Inside a welded ship-deck frame, directly over each of its three supports, something has to carry the support's force up between the frame's bottom and top plates.

The plates' inner faces are 446 mm apart. Take the support's centre on the lower plate as datum, with 0° pointing out of the frame. A web's face stands 90 mm behind the centre. Two side plates run from it and touch the part 90 mm to either side. Three M24 bolt heads sit round it on a 280 mm circle and need a socket.

By estimate the support pushes with 360 kN or pulls with 168 kN. An M10 earthing bolt must go in at −65°, 150 mm up. The part is welded shut at its top, and stands in salt spray. Yearly need: 18.

A round tube suits this spot: it touches the web and both side plates along straight lines, and leaves the bolts free. At 180 mm outside, its wall is 90 mm from the centre, as those plates ask. An M24 head reaches in to 119 mm, so 29 mm stays clear for weld and socket.

The wall is 10 mm. Its section of 5340 mm² carries 360 kN at 67 MPa, well inside S355. The same wall gives the M10 earthing bolt a full diameter of thread, so no boss is needed.

The tube is sawn square to 446 mm from stock, then drilled and tapped once. The M10 hole goes through the wall, so it also lets hot air out while the tube is welded shut, and its bolt, set in sealing thread locker, then shuts the tube. There is no drain hole, as it would let salt spray in: at 10 mm across and 12 mm above the lower plate, its lower edge would be 7 mm up, and 0.14 L of water could stand on the lower plate, where no paint reaches.

The model, in CadQuery:

```python
"""Foot tube."""

import cadquery as cq

BASE_Z = 330
BASE_TOP = 800
BASE_T = 12
BASE_WEB_H = BASE_TOP - BASE_Z - 2 * BASE_T
FOOT_TUBE_D = 180
FOOT_TUBE_WALL = 10
FOOT_BOND_D = 10  # M10, at its major diameter; it also vents the tube for welding; its bolt, in sealing thread locker, then shuts it
FOOT_BOND_Z = 150
FOOT_BOND_ANGLE = -65


tube = cq.Workplane("XY").circle(FOOT_TUBE_D / 2).circle(FOOT_TUBE_D / 2 - FOOT_TUBE_WALL).extrude(BASE_WEB_H)

# From the tube's axis outwards, through one wall only
foot_bond = (
    cq.Workplane("YZ", origin=(0, 0, FOOT_BOND_Z))
    .circle(FOOT_BOND_D / 2)
    .extrude(FOOT_TUBE_D)
    .rotate((0, 0, 0), (0, 0, 1), FOOT_BOND_ANGLE)
)

result = tube.cut(foot_bond)
```
